This is the visible body of a premium desk robot, open at both ends. A core slides in from the front. Datum: centre of the front edge, x right seen from behind, y up, z rearward.

- Length 46 mm; parallel sides that look and feel premium, with a slim, even rim round the front plate.
- Front plate 68.6x63.6, corner 8.3, flush. The core's flange, 68.2x63.2, seats at z 4.
- Rear cover 68.4x63.4, flush; its crush ribs need a seat at z 43.75.
- Core: 63x58 over its corner posts; 62 wide from y -14.7 to 18.7. Between the posts it reaches down to y -28.3, with a channel, radius 2.9, round (7, -28.2).
- It must enter only upright, from the front.
- An earth tag, 4.8 across and 12.4 long, needs bare metal under it and a 2.2 mm thread-forming screw, driven from behind.
- Four stick-on feet, 7 across, on 48x30.
- Loads: 50 N on the front seat, 100 N on the rear.
- 1,500 a year.

Parallel sides and a constant inside suit an extruded tube in 6063-T6, sawn and then milled all over its outside. Outside and front recess are cut in one set-up, so the 0.6 mm rim stays even. Blasting and black anodising give an even, matt face.

The wall is 2 mm. Behind the rim that leaves a ledge 1.4 mm wide at each end, for flange and cover. Recesses are 4 and 2.25 mm deep.

Eight ribs run inside. Six are 1.5 mm high, and those at the sides and floor guide the core. The two at y -17 are 3 mm high and leave 60 mm between them, so the 62 mm part of an inverted core can't pass.

The earth screw's port is part of the section, at x 7, where only a correctly entered core has its channel. Its bore is 1.75 mm. The port is open at the top, so the die needs no separate core for the bore. It is cut back to z 39.5 to make room for the tag. This cut is made after anodising, which insulates, so the tag lies on bare metal. Pockets 0.5 mm deep place the feet.

The model, in build123d:

```python
"""Sleeve."""

import math
from build123d import *

WIDTH, HEIGHT, DEPTH, CORNER = 70, 65, 46, 9
RIM = 0.6
EDGE = 0.3
WALL = 2
RIB_W, RIB_H, RIB_PITCH, RIB_ROOT = 1.6, 1.5, 28, 0.4  # two guide ribs inside each wall
KEY_Y, KEY_H = -17, 3  # the lower side ribs are taller, and stop a core that is upside down
EARTH_X, EARTH_W, EARTH_MOUTH, EARTH_END = 7, 4.6, 60, 39.5  # earth screw's port, off centre, so it stops a core from the wrong end
EARTH_CUT_L, EARTH_CUT_W, EARTH_SINK = 13, 10, 0.4  # room for the earth tag behind the port
FOOT_PITCH_X = 48
FOOT_PITCH_Z = 30
FOOT_POCKET_D, FOOT_SINK = 7.3, 0.5
PLATE_T = 2
TAPE_T = 0.2
FLANGE_T = 1.8
PILOT_D = 1.75
COVER_T = 2
CRUSH_H = 0.5
CRUSH = 0.25  # the rear cover's crush ribs give so much on the sleeve's ledge as the cover is screwed to the core, which holds the sleeve without play
CARRIER_Z = PLATE_T + TAPE_T
FRONT_RECESS = CARRIER_Z + FLANGE_T
REAR_RECESS = COVER_T + CRUSH_H - CRUSH
FLOOR_Y = WALL - HEIGHT / 2
EARTH_Y = FLOOR_Y + EARTH_W / 2
EARTH_CUT_Y = FLOOR_Y - EARTH_SINK + EARTH_CUT_W / 2
FEET = [(sx * FOOT_PITCH_X / 2, DEPTH / 2 + sz * FOOT_PITCH_Z / 2) for sx in (-1, 1) for sz in (-1, 1)]


def outline(inset):
    """Width, height and corner radius of the body's outline, so far inside it."""
    return WIDTH - 2 * inset, HEIGHT - 2 * inset, CORNER - inset


def level(y):
    """The level plane at that height, facing up; its own y runs toward the front."""
    return Plane((0, y, 0), x_dir=(1, 0, 0), z_dir=(0, 1, 0))


def sleeve_section(stock=0):
    """The extruded section: a rounded tube with eight ribs and an open screw port, and so much stock on its outside."""
    w, h, r = outline(WALL)
    with BuildSketch() as hollow:
        RectangleRounded(w, h, r)
        with GridLocations(RIB_PITCH, h, 2, 2):
            SlotOverall(2 * RIB_H, RIB_W, rotation=90, mode=Mode.SUBTRACT)
        for y, height in ((RIB_PITCH / 2, RIB_H), (KEY_Y, KEY_H)):
            with Locations((-w / 2, y), (w / 2, y)):
                SlotOverall(2 * height, RIB_W, mode=Mode.SUBTRACT)
        with Locations((EARTH_X, FLOOR_Y)):
            SlotOverall(2 * EARTH_W, EARTH_W, rotation=90, mode=Mode.SUBTRACT)
        with Locations((EARTH_X, EARTH_Y)):
            Circle(PILOT_D / 2)
            flare = EARTH_W * math.tan(math.radians(EARTH_MOUTH / 2))
            Polygon((0, 0), (flare, EARTH_W), (-flare, EARTH_W), align=None)
        on_wall = lambda a, b, half, other: abs(abs(a) - half) < 1e-6 and abs(b) < other - r - RIB_W
        on_lips = lambda v: abs(v.X - EARTH_X) < EARTH_W / 2 - RIB_ROOT and EARTH_Y + RIB_ROOT < v.Y < 0
        fillet([v for v in hollow.vertices() if on_wall(v.X, v.Y, w / 2, h / 2) or on_wall(v.Y, v.X, h / 2, w / 2) or on_lips(v)], RIB_ROOT)
    with BuildSketch() as section:
        RectangleRounded(*outline(-stock))
        add(hollow.sketch, mode=Mode.SUBTRACT)
    return section.sketch


section = sleeve_section()
with BuildPart() as sleeve:
    extrude(section, amount=DEPTH, dir=(0, 0, 1))
    chamfer([e for f in sleeve.faces().filter_by(Plane.XY) for e in f.outer_wire().edges()], EDGE)
    with BuildSketch():  # recess for the front plate and the carrier's flange
        RectangleRounded(*outline(RIM))
    extrude(amount=FRONT_RECESS, mode=Mode.SUBTRACT)
    with BuildSketch(Plane.XY.offset(DEPTH)):  # recess on whose floor the rear cover's crush ribs bear
        RectangleRounded(*outline(RIM))
    extrude(amount=-REAR_RECESS, mode=Mode.SUBTRACT)
    with BuildSketch(Plane.XY.offset(EARTH_END)):  # the screw port is cut back
        with Locations((EARTH_X, EARTH_CUT_Y)):
            SlotOverall(EARTH_CUT_L, EARTH_CUT_W)
    extrude(amount=DEPTH - EARTH_END, mode=Mode.SUBTRACT)
    with BuildSketch(level(-HEIGHT / 2)):  # pockets for the feet
        with Locations(*[(x, -z) for x, z in FEET]):
            Circle(FOOT_POCKET_D / 2)
    extrude(amount=FOOT_SINK, mode=Mode.SUBTRACT)

result = sleeve.part
```
